Behind the axle of a scrubbing robot the squeegee swings about a vertical 20 mm pin. The plate I need joins that pin to the fork below and ends the swing at 20° each way. Quantity: 200 a year.

Measure from the pin's axis, and down from the beam above. A bush flange reaches 1 mm below the beam. Two M6 cap screws hang from it as stops, with heads 10 mm across and 6 mm high, at 26.8 mm to each side and 29.7 mm behind the axis. The fork is a stainless U of 3 mm sheet, 48.8 mm wide, from 22 mm ahead to 14 mm behind, with outer bend radii of 7.5 mm. Its top edge lies 6.2 mm below the beam.

If a blade's end catches, one wheel can pull 200 N at 320 mm to the side, so a stop must hold 64 N m. It is wet there.

The space between bush and fork is 5.2 mm, so 5 mm stainless 304 fills it and leaves 0.2 mm to turn freely. The plate is flat and laser-cut, and the steel welds to pin and fork.

Its front follows the fork's outline, 48.8 mm wide with 7.5 mm corners. The pin sits in a 20.2 mm hole.

A tail 20 mm wide runs back to 42 mm. The stop heads stand 40 mm from the axis, and the tail's flank meets them at exactly 20°. The shoulders slope away, so that at full swing they stay about 6 mm off the heads. The plate overlaps the heads' height by 4.8 mm.

The contact lies 37 mm from the axis, so 64 N m makes 1.7 kN there. At the tail's root, 9 mm away, that bends a section of 20 x 5 mm with 16 N m, or 47 MPa.

CAD program (CadQuery, mm):

```python
"""Swivel plate. The origin lies on the pin's axis, 100 mm below the beam's underside; y points forward and z up."""

import cadquery as cq

BEAM_Z = 100
END_PLAY = 0.8  # takes up the scatter of a bent fork's width
FORK = 42 + END_PLAY
SWIVEL_D = 20
SWIVEL_Z = (BEAM_Z - 6.2, BEAM_Z - 1.2)

half = [(10, -42), (10, -28), (FORK / 2 + 3, -17), (FORK / 2 + 3, 22)]

plate = (
    cq.Workplane("XY", origin=(0, 0, SWIVEL_Z[0]))
    .polyline([*half, *[(-x, y) for x, y in reversed(half)]])
    .close()
    .extrude(SWIVEL_Z[1] - SWIVEL_Z[0])
)
for (_, y), radius in zip(half, (3, 5, 3, 7.5)):
    plate = plate.edges("|Z").filter(lambda e: abs(e.Center().y - y) < 0.01).fillet(radius)

plate = plate.faces(">Z").workplane(origin=(0, 0, 0)).hole(SWIVEL_D + 0.2)

result = plate
```
